- Joins the plate that carries a powered thumb to a bridge over the wearer's wrist, on a rehabilitation glove.
- Datum: x runs toward the elbow from the front bridge screw, y from the thumb plate's upright face toward the back of the hand, z up from the bridge's flat top.
- Bridge: M3 screws at (x, y) = (0, 15), (34.5, 14) and (52.5, 20.5).
- Thumb plate: clamped against y = 0 by two M4 hexagon bolts at (x, z) = (10.6, 6.1) and (49.5, 9.2). Heads are 7 across flats and 2.8 high. Their nuts are tightened from the plate's side, where no spanner reaches the heads.
- The plate must be able to move at least 5 mm away from the bridge.
- Load: 50 N upward on the thumb tip, up to 143 mm ahead of the front screw.
- Worn indoors. 30 a year.

The push lifts the front hardest. About the rear screw, 50 N × 196 / 52.5 gives 187 N at the front one. So the front tongue is 12.5 wide and 10 thick, while the two rear ones are 9 by 5.

All three have slots 3.4 wide that let the carrier slide 6 mm outward. Slid out, the front screw stands 15 mm from the flange. Bending there is 187 × 15 / 208 = 13 MPa; twist comes on top and needs a test.

A 6 mm upright flange takes the M4 bolts. Hexagonal pockets 3 mm deep swallow their heads and keep them from turning. A 5 mm deck with a 13 mm high rib ties the rear tongues to the flange.

At 30 a year this shape is printed in PA12 powder. It needs no supports in its slots and pockets, and its strength is nearly even in every direction, which suits a piece that is both bent and twisted.

The part in CadQuery (millimetres):

```python
"""Thumb carrier. The brief's datum lies at (45.5, 3, 91) here; the axes run the same way."""

import math
import cadquery as cq

PLATE = 6
M3_FREE = 3.4
M4 = 4
M4_AF = 7
END_PLAY = 0.2
POCKET_PLAY = 0.3
THUMB_AT = (22, 0, 93.5)
SLOT_RISE = 4.5
SLOT_BOLT = (73, 6.7)
SLOT_PITCH = 39
BRIDGE_Z = (83, 91)
CARRIER_T, FLANGE_T, BOLT_GRIP, RIB_T, RIB_H = 5, 6, 3, 3.5, 13
UPRIGHT_SCREW, CARRIER_SCREWS, CARRIER_ADJUST, TONGUE_W = (80, 17), ((45.5, 18), (98, 23.5)), 6, 9
FRONT_TONGUE_W, FRONT_TONGUE_T, FRONT_TONGUE_END, REAR_TONGUE_END = 12.5, 10, 34, 42  # the front tongue bears most of the thumb's load, and is bolted through the bridge

SLOT_WAY = math.radians(SLOT_RISE)
SLOT_BOLTS = (
    SLOT_BOLT,
    (SLOT_BOLT[0] - SLOT_PITCH * math.cos(SLOT_WAY), SLOT_BOLT[1] - SLOT_PITCH * math.sin(SLOT_WAY)),
)

# Holds the heads of the two slot bolts, and stands on the bridge by three slotted tongues, which set the thumb's distance from the back of the hand
(front, front_y), (rear, _) = CARRIER_SCREWS
low, face_y, half = BRIDGE_Z[1], PLATE / 2, TONGUE_W / 2
near, nose = UPRIGHT_SCREW[1] + CARRIER_ADJUST + half, front - FRONT_TONGUE_W / 2
bolts = [(THUMB_AT[0] + x, THUMB_AT[2] + y) for x, y in SLOT_BOLTS]


def upright_slot(x, y, end, depth):
    """A screw slot along y, between the centres y and end, up from the bridge."""
    return (
        cq.Workplane("XY", origin=(x, (y + end) / 2, low))
        .slot2D(end - y + M3_FREE, M3_FREE, 90)
        .extrude(depth)
    )


flange = (
    cq.Workplane("XZ", origin=(0, face_y, 0))
    .polyline([
        (nose, low),
        (rear + half, low),
        (rear + half, bolts[0][1] + 6),
        (bolts[1][0] - 6, bolts[1][1] + 9.5),
        (nose, low + FRONT_TONGUE_T),
    ])
    .close()
    .extrude(-FLANGE_T)
    .edges("|Y").edges(">X").edges(">Z").fillet(5)
    .edges("|Y").edges(">Z").fillet(8)
)

tongue = (
    cq.Workplane("YZ", origin=(nose, 0, 0))
    .polyline([
        (face_y, low),
        (FRONT_TONGUE_END, low),
        (FRONT_TONGUE_END, low + 3),
        (front_y + CARRIER_ADJUST + half, low + FRONT_TONGUE_T),
        (face_y, low + FRONT_TONGUE_T),
    ])
    .close()
    .extrude(FRONT_TONGUE_W)
    .edges("|X and (not <Y) and (not <Z)").fillet(1)
)

carrier = flange.union(tongue).cut(upright_slot(front, front_y, front_y + CARRIER_ADJUST, FRONT_TONGUE_T))

for (x, y), end in ((UPRIGHT_SCREW, near), (CARRIER_SCREWS[1], REAR_TONGUE_END)):
    rear_tongue = (
        cq.Workplane("XY", origin=(x - half, face_y, low))
        .box(TONGUE_W, end - face_y, CARRIER_T, centered=False)
        .edges("|Z and >Y").fillet(1)
    )
    carrier = carrier.union(rear_tongue).cut(upright_slot(x, y, end - half, CARRIER_T))

rib = UPRIGHT_SCREW[0] + half + 2  # on a deck between the two rear tongues
deck = (
    cq.Workplane("XY", origin=(UPRIGHT_SCREW[0] + half, face_y, low))
    .box(rear - UPRIGHT_SCREW[0] - TONGUE_W, near - 1 - face_y, CARRIER_T, centered=False)
)
web = (
    cq.Workplane("YZ", origin=(rib, 0, 0))
    .polyline([
        (face_y, low),
        (near - 1, low),
        (near - 1, low + CARRIER_T),
        (face_y + FLANGE_T, low + RIB_H),
        (face_y, low + RIB_H),
    ])
    .close()
    .extrude(RIB_T)
)
carrier = carrier.union(deck).union(web)

bolt_holes = (
    cq.Workplane("XZ", origin=(0, face_y, 0))
    .pushPoints(bolts)
    .circle(M4 / 2 + END_PLAY)
    .extrude(-FLANGE_T)
)
head_pockets = (
    cq.Workplane("XZ", origin=(0, face_y + BOLT_GRIP, 0))
    .pushPoints(bolts)
    .polygon(6, (M4_AF + POCKET_PLAY) / math.cos(math.pi / 6))
    .extrude(BOLT_GRIP - FLANGE_T)
)

result = carrier.cut(bolt_holes).cut(head_pockets)
```
